- Carries a servo motor's rear bearing and its encoder. Heights run rearward from the seat in the housing.
- Housing: bore 90.5 mm ahead of the seat, 91 mm behind it, with four channels open to the bore, 6.7 mm wide at the seat and rounded to 7 mm about the M3 threads, ±23.5/±42.2 from the axis.
- Bearing: 35 mm outside, from -10 to +1. A plate clamps it from the front with three M3 screws on a 43 mm circle; its ring must stand 0.2 mm proud.
- Encoder's spring support: M3 at ±25 sideways, height 10.
- Earth lug: M4, 37 mm from the axis, height 10.
- Phase leads, already soldered to the stator, pass 78° round from the earth lug. The shield must come off without cutting them.
- 214 N radial, up to 245 N axial; 20,000 a year.

The bearing must run true to the stator, so the spigot and the bearing's pocket are turned in one chucking, on a cast ring 60 mm across. The spigot has 0.03 mm of play in the housing and is 6 mm long.

At 20,000 a year, die-casting in A380 brings hub, ribs, posts and bosses along at no extra step. The plate is 4.5 mm thick, or 4 mm at the ears, which are turned underneath, and ribs 3 mm wide stiffen it round the hub.

The hub is 9.8 mm high against 10 mm to the bearing's face, which leaves the ring 0.2 mm proud for the clamp plate. A lip with a 30 mm bore stops the ring behind.

A hole for the leads would trap them. The passage is therefore a 14 mm notch, open at the rim, and the shield slides out past them.

Four ears, 6 mm wide, drop into the housing's 6.7 mm channels. Three posts end at height 10 for the encoder's support and the earth lug.

The model, in CadQuery:

```python
"""Rear shield."""

import math

import cadquery as cq

FLANGE = 100
LENGTH = 155
LEDGE_Z = 110
SPIGOT_D = 90.5
SPIGOT_PLAY = 0.03
EAR_X = 23.5
EAR_Y = 42.2
EAR_D = 6
TAP_DEPTH, DRILL_DEPTH = {3: 8, 4: 10, 6: 16}, {3: 10, 4: 13, 6: 21}  # of blind holes, by their thread
CORE_DRILL = {2.5: 2.05, 3: 2.5, 4: 3.3, 6: 5}
CLEARANCE = {2.5: 2.9, 3: 3.4, 4: 4.5}
STOCK = 0.5
BREAK = 0.5
REAR_OD = 35
REAR_W = 11
REAR_Z = 100
RETAINER_HOLES = 43
NIP = 0.2
SHIELD_T, SPIGOT_H, HUB_D, LIP_D, POST_H, POST_RING, CHUCK_D = 4, 6, 43, 30, 10, 50, 60
HUB_H = LEDGE_Z - REAR_Z - NIP
PASSAGE_R, PASSAGE_W, PASSAGE_ANGLE = 35, 14, 78  # notch for the phase leads
LUG = (37, 0)


def polar(radius, angle):
    return (radius * math.cos(math.radians(angle)), radius * math.sin(math.radians(angle)))


def corners(x, y):
    return [(x, y), (-x, y), (-x, -y), (x, -y)]


EARS = corners(EAR_X, EAR_Y)
RETAINER_SCREWS = [polar(RETAINER_HOLES / 2, PASSAGE_ANGLE - 30 + 120 * k) for k in range(3)]
POSTS = [(POST_RING / 2, 0), (-POST_RING / 2, 0)]


def turned(*profile):
    """A solid of revolution about Z from (diameter, z) points, closed along the axis."""
    points = [(d / 2, z) for d, z in profile]
    return (
        cq.Workplane("XZ")
        .polyline([(0, points[0][1]), *points, (0, points[-1][1])])
        .close()
        .revolve(360, (0, 0, 0), (0, 1, 0))
    )


def tapped(d):
    """A blind tapped hole from z = 0 downward."""
    core, thread, drilled = CORE_DRILL[d], TAP_DEPTH[d], DRILL_DEPTH[d]
    return turned((0.1, -drilled - 0.3 * core), (core, -drilled), (core, -thread), (d, -thread), (d, 0))


def eared(disc, ear, blend):
    """A disc with an ear for each screw of the rear shield."""
    r, side = disc / 2, ear / 2
    root = math.degrees(math.asin((side + blend) / (r + blend)))  # from an ear's axis to the end of its blend
    foot = math.sqrt((r + blend) ** 2 - (side + blend) ** 2)  # where the ear's straight sides begin
    reach = math.hypot(EAR_X, EAR_Y)
    angles = [math.degrees(math.atan2(y, x)) for x, y in EARS]

    outline = cq.Workplane("XY", origin=(0, 0, -STOCK)).moveTo(*polar(r, angles[-1] + root))
    for k, angle in enumerate(angles):
        c, s = polar(1, angle)

        def at(along, across):
            return (along * c - across * s, along * s + across * c)

        outline = (
            outline.threePointArc(polar(r, 90 * k), polar(r, angle - root))
            .tangentArcPoint(at(foot, -side), relative=False)
            .lineTo(*at(reach, -side))
            .threePointArc(at(reach + side, 0), at(reach, side))
            .lineTo(*at(foot, side))
            .tangentArcPoint(polar(r, angle + root), relative=False)
        )
    return outline.close()


def lead_passage():
    """A notch in the shield's rim, so that the shield slides in and out past the phase leads."""
    length = PASSAGE_W + 4
    return (
        cq.Workplane("XY", origin=(PASSAGE_R + length / 2, 0, -SPIGOT_H - 1))
        .placeSketch(cq.Sketch().rect(length, PASSAGE_W).vertices().fillet(4).reset())
        .extrude(SPIGOT_H + SHIELD_T + 1, taper=3)
        .rotate((0, 0, 0), (0, 0, 1), PASSAGE_ANGLE)
    )


def shield_casting():
    """Rear bearing shield, z = 0 under its ears."""
    floor, rim = REAR_Z + REAR_W - LEDGE_Z - STOCK, SPIGOT_D + 2 * STOCK
    shield = (
        eared(SPIGOT_D - 0.5, EAR_D, 1)
        .extrude(SHIELD_T + STOCK, taper=2.5)
        .union(turned((rim - 0.4, -SPIGOT_H), (rim, -STOCK)))
        .cut(turned((rim - 7, -SPIGOT_H), (rim - 7.8, -STOCK)))
        .union(turned((HUB_D, -HUB_H - STOCK), (HUB_D + 1.2, -STOCK)))
        .union(turned((CHUCK_D, SHIELD_T), (CHUCK_D - 0.3, POST_H - 1)))  # chucking ring
        .cut(turned((CHUCK_D - 6, SHIELD_T), (CHUCK_D - 5.2, POST_H - 1)))
    )
    shield = (
        shield.edges("%CIRCLE")
        .filter(lambda e: 10 < e.radius() < rim / 2 - 2 and -1 < e.Center().z < SHIELD_T + 1)
        .fillet(0.6)
    )
    shield = shield.cut(
        turned((REAR_OD - 0.6, -HUB_H - STOCK), (REAR_OD - 1.8, floor), (LIP_D, floor), (LIP_D + 0.6, SHIELD_T))
    )
    ribs = (
        cq.Workplane(cq.Plane(origin=(0, 0, -STOCK), xDir=(1, 0, 0), normal=(0, 0, -1)))
        .polarArray(32, -(PASSAGE_ANGLE + 30), 360, 6)
        .rect(23, 3)
        .extrude(4.5, taper=4)
    )
    shield = shield.union(ribs)
    post = turned((8.4, SHIELD_T - 1), (8, POST_H)).rotate((0, 0, 0), (0, 0, 1), 90)
    for at in (*POSTS, LUG):
        shield = shield.union(post.translate((*at, 0)))
    boss = turned((6.4, -HUB_H - STOCK), (7.2, -STOCK))
    for at in RETAINER_SCREWS:
        shield = shield.union(boss.translate((*at, 0)))
    return shield.cut(lead_passage())


SPIGOT = [(SPIGOT_D - SPIGOT_PLAY - less, z) for less, z in ((2 * BREAK, -SPIGOT_H), (0, BREAK - SPIGOT_H), (0, 0))]
REAR_POCKET = [(REAR_OD + 2 * BREAK, -HUB_H), (REAR_OD, BREAK - HUB_H), (REAR_OD, REAR_Z + REAR_W - LEDGE_Z)]

shield = (
    shield_casting()
    .intersect(turned((SPIGOT[0][0], -HUB_H), *SPIGOT, (2 * FLANGE, 0), (2 * FLANGE, LENGTH)))
    .cut(turned(*REAR_POCKET))
)
for places, d in ((EARS, CLEARANCE[3]), (POSTS, 3), ([LUG], 4)):
    shield = shield.cut(cq.Workplane("XY").pushPoints(places).circle(d / 2).extrude(2 * POST_H, both=True))
for at in RETAINER_SCREWS:
    shield = shield.cut(tapped(3).rotate((0, 0, 0), (1, 0, 0), 180).translate((*at, -HUB_H)))

result = shield
```
